Lower half of a gauge head's electronics housing. It slips over a steel tube and must hold at any angle, yet come off with hand tools. Datum: its mouth, z along the tube, y towards the lead.

- Tube neck: 34 mm at a shoulder at z = 0, narrowing 1.1 degrees a side for 16 mm; a groove with sloped flanks spans z = 1.7 to 5.1, its floor 33.2 mm across from z = 2.7 to 4.75.
- Cap: joins at z = 32, 38.6 mm outside, 1.8 mm wall, narrowing to 35.8 mm over its 25.5 mm length; an 8 mm notch, open at the joint, takes the lead's rubber grommet; held by an M3 pillar, 5.5 mm hexagon, standing on the axis.
- Board: underside at z = 47; 2.2 mm tapping screws at (10, 7), (-10, 7), (10, -7.5).
- Lead: 6 mm, leaving along +y at z = 38. A clamp plate at z = 40.5 has screws at (±5.8, 12).
- A plug on the tube's wires needs a 12 × 7 mm passage at (-1, -10.5).
- Loads: 30 N tug on the lead, 100 N on the cap; 5 to 50 °C.
- 2,000 a year.

So many posts and seats in one piece call for moulding, and 2,000 a year carries the tool. ABS suits the 50 °C room.

A slit 2.5 mm wide and 18.5 mm long runs past the 16 mm neck, and an M2.5 screw through a lug pinches it at any angle. The bore has only 0.6 degrees of draft, less than the neck's taper, so it grips beside the lug and stays free near the slit's end. A 0.25 mm bead over 90 degrees clicks into the groove, and is shallow enough to strip off the core. Heels at the lug's tips keep the ears from folding.

The mould parts at the widest ring, 39.5 mm at z = 19, and two slides form the skirt and lug.

A 2 mm bulkhead carries the cored posts, a hexagonal socket that stops the pillar turning, and the plug's window. A saddle supports the lead under its clamp. A spigot centres the cap, and a tongue keys it.

CAD program (FreeCAD, mm):

```python
"""Collar."""

import math
import FreeCAD as App
import Part
from FreeCAD import Vector

CLAMP_D = 34
CATCH_FROM = 2
CATCH_TO = 5
CATCH_DEEP = 0.25
CATCH_LEAD = 0.7
CATCH_ARC = 90
EDGE = 0.3
MOUTH_D, WAIST_D, WAIST_AT, JOINT_D, COLLAR_L, END_D, CAP_L = 38.2, 39.5, 19, 38.6, 32, 35.8, 25.5
SEAM = 0.15
LUG_L, LUG_REACH, LUG_HOLE, LUG_SCREW_Y, LUG_SCREW_Z = 8, 26, 2.7, 23, 3.2
LUG_W, LUG_ROOT, LUG_FOOT = 11, 19.8, (11, 15.2)  # each ear runs out into the wall by a gusset
SLIT_W, SLIT_L, HEEL_GAP, HEEL_L = 2.5, 18.5, 1, 1.2  # the screw takes 0.08 Nm over its lock nut's running torque; heels at the tips keep the ears from folding
WALL, BULKHEAD_T, DRAFT, FIT = 1.8, 2, 0.6, 0.3
SPIGOT_L, SPIGOT_WALL, SPIGOT_GAP = 3, 1.2, 20
M3_HOLE = 3.4
PILLAR_AF = 5.5
SOCKET_D = 8.6
SOCKET_L = 1.5
POST_D, PILOT_D, PILOT_L, POST_CORE = 4.6, 1.75, 6.5, 2.4
POSTS = [(10, 7), (-10, 7), (10, -7.5)]
WINDOW, WINDOW_AT = (12, 7, 2), (-1, -10.5)  # it passes the tube's plug, right under its socket
BOARD_AT = 47
LEAD_D = 6
LEAD_AT = 38
GROMMET_Y = 17.8
NOTCH_W = 8
TONGUE_L = 3.5
GRIP_Y = 12
GRIP_SPAN = 11.6
GRIP_BITE = 1
GRIP_AT = LEAD_AT + (LEAD_D - GRIP_BITE) / 2
GRIP_POSTS = [(side * GRIP_SPAN / 2, GRIP_Y) for side in (1, -1)]
SLOPE = math.tan(math.radians(DRAFT))
CLAMP_R, CATCH_R = [CLAMP_D / 2 - z * SLOPE for z in (0, CATCH_TO)]
CATCH = [(CLAMP_R, CATCH_FROM), (CATCH_R - CATCH_DEEP, CATCH_FROM + CATCH_LEAD), (CATCH_R - CATCH_DEEP, CATCH_TO - CATCH_DEEP), (CATCH_R, CATCH_TO)]

X, Y, Z = Vector(1, 0, 0), Vector(0, 1, 0), Vector(0, 0, 1)


def polygon(points):
    return Part.Face(Part.makePolygon(points + points[:1]))


def revolved(outline, arc=360):
    return polygon([Vector(r, 0, z) for r, z in outline]).revolve(Vector(), Z, arc)


def drafted_bar(width, height, y, length):
    """Bar along +Y from y, standing on z = 0, its sides drafted inwards."""
    foot, head = width / 2, width / 2 - height * SLOPE
    face = polygon([Vector(-foot, y, 0), Vector(foot, y, 0), Vector(head, y, height), Vector(-head, y, height)])
    return face.extrude(Y * length)


def slit():
    blade = drafted_bar(SLIT_W, SLIT_L, 0, WAIST_D)
    edges = [e for e in blade.Edges if e.BoundBox.ZMin > SLIT_L - 0.01 and e.BoundBox.YLength > 1]
    return blade.makeFillet(0.4 * SLIT_W, edges)


floor, spigot = COLLAR_L - BULKHEAD_T, (JOINT_D - FIT) / 2 - WALL
lean = (JOINT_D - END_D) / 2 / CAP_L
collar = revolved([(0, 0), (MOUTH_D / 2 - EDGE, 0), (MOUTH_D / 2, EDGE), (WAIST_D / 2 - SEAM, WAIST_AT - SEAM), (WAIST_D / 2, WAIST_AT),
                   (WAIST_D / 2 - SEAM, WAIST_AT + SEAM), (JOINT_D / 2, COLLAR_L - SEAM), (JOINT_D / 2 - SEAM, COLLAR_L), (0, COLLAR_L)])

# pinch lug
ear = [LUG_FOOT, (LUG_W / 2, LUG_ROOT), (LUG_W / 2, LUG_REACH)]
lug = [(0, 0)] + ear + [(-x, y) for x, y in reversed(ear)]
collar = collar.fuse(polygon([Vector(x, y, 0) for x, y in lug]).extrude(Z * LUG_L))

# bore, and the bead on both sides of the slit that the screw holds down in the tube's groove
bore = revolved([(0, 0), (CLAMP_R + SEAM, 0), (CLAMP_R - EDGE * SLOPE, EDGE), (CLAMP_R - floor * SLOPE, floor), (0, floor)])
bore = bore.makeFillet(WALL / 2, [e for e in bore.Edges if e.BoundBox.ZMin > floor - 0.01])
bead = revolved(CATCH + [(CLAMP_R, CATCH_TO)], CATCH_ARC).rotated(Vector(), Z, 90 - CATCH_ARC / 2)
collar = collar.cut(bore).fuse(bead).cut(slit())

# heels
heel_y = LUG_REACH - HEEL_L
heels = Part.makeBox(LUG_W, HEEL_L, LUG_L, Vector(-LUG_W / 2, heel_y, 0))
heels = heels.cut(drafted_bar(HEEL_GAP + 2 * LUG_L * SLOPE, LUG_L, heel_y, HEEL_L))
collar = collar.fuse(heels)
collar = collar.cut(Part.makeCylinder(LUG_HOLE / 2, LUG_W, Vector(-LUG_W / 2, LUG_SCREW_Y, LUG_SCREW_Z), X))

# spigot for the cap, and the tongue that keys it and closes its notch
ring = revolved([(spigot - SPIGOT_WALL, 0), (spigot, 0), (spigot - lean * SPIGOT_L, SPIGOT_L), (spigot - SPIGOT_WALL + SLOPE * SPIGOT_L, SPIGOT_L)])
ring = ring.cut(Part.makeBox(SPIGOT_GAP, WAIST_D, SPIGOT_L, Vector(-SPIGOT_GAP / 2, 0, 0)))
collar = collar.fuse(ring.translated(Z * COLLAR_L))
tongue = revolved([(spigot, 0), (JOINT_D / 2, 0), (JOINT_D / 2 - lean * TONGUE_L, TONGUE_L), (spigot + SLOPE * TONGUE_L, TONGUE_L)])
tongue = tongue.common(Part.makeBox(NOTCH_W - FIT, WAIST_D, TONGUE_L, Vector(-(NOTCH_W - FIT) / 2, 0, 0)))
collar = collar.fuse(tongue.translated(Z * (COLLAR_L - SEAM)))
collar = collar.cut(Part.makeCylinder(NOTCH_W / 2, 2 * WALL, Vector(0, GROMMET_Y - WALL, LEAD_AT), Y))

# saddle under the lead, posts for the board and the cord grip
saddle_top = LEAD_AT - LEAD_D / 4
sections = []
for z in (COLLAR_L, saddle_top):
    inset = (z - COLLAR_L) * SLOPE
    x, y = GRIP_SPAN / 2 - inset, WALL / 2 - inset
    sections.append(Part.makePolygon([Vector(-x, GRIP_Y - y, z), Vector(x, GRIP_Y - y, z), Vector(x, GRIP_Y + y, z),
                                      Vector(-x, GRIP_Y + y, z), Vector(-x, GRIP_Y - y, z)]))
collar = collar.fuse(Part.makeLoft(sections, True, True))
collar = collar.cut(Part.makeCylinder(LEAD_D / 2, WALL, Vector(0, GRIP_Y - WALL / 2, LEAD_AT + GRIP_BITE / 2), Y))
for places, top in ((POSTS, BOARD_AT), (GRIP_POSTS, GRIP_AT)):
    step = top - PILOT_L
    post = revolved([(0, COLLAR_L), (POST_D / 2 + (top - COLLAR_L) * SLOPE, COLLAR_L), (POST_D / 2, top), (0, top)])
    core = revolved([(0, floor), (POST_CORE / 2 + (step - floor) * SLOPE, floor), (POST_CORE / 2, step),
                     (PILOT_D / 2 - PILOT_L * SLOPE, step), (PILOT_D / 2, top), (0, top)])
    for x, y in places:
        collar = collar.fuse(post.translated(Vector(x, y, 0))).cut(core.translated(Vector(x, y, 0)))

# socket that keeps the pillar from turning, window for the plug
corner_r = (PILLAR_AF + FIT) / 2 / math.cos(math.radians(30))
corners = [math.radians(30 + 60 * i) for i in range(6)]
pillar = polygon([Vector(corner_r * math.cos(a), corner_r * math.sin(a), COLLAR_L) for a in corners]).extrude(Z * SOCKET_L)
collar = collar.fuse(Part.makeCylinder(SOCKET_D / 2, SOCKET_L, Z * COLLAR_L).cut(pillar))
collar = collar.cut(Part.makeCylinder(M3_HOLE / 2, BULKHEAD_T, Z * floor))
width, depth, radius = WINDOW
window = Part.makeBox(width, depth, BULKHEAD_T, Vector(WINDOW_AT[0] - width / 2, WINDOW_AT[1] - depth / 2, floor))
window = window.makeFillet(radius, [e for e in window.Edges if e.BoundBox.ZLength > BULKHEAD_T / 2])
collar = collar.cut(window)

result = collar.removeSplitter()
Part.show(result)
```
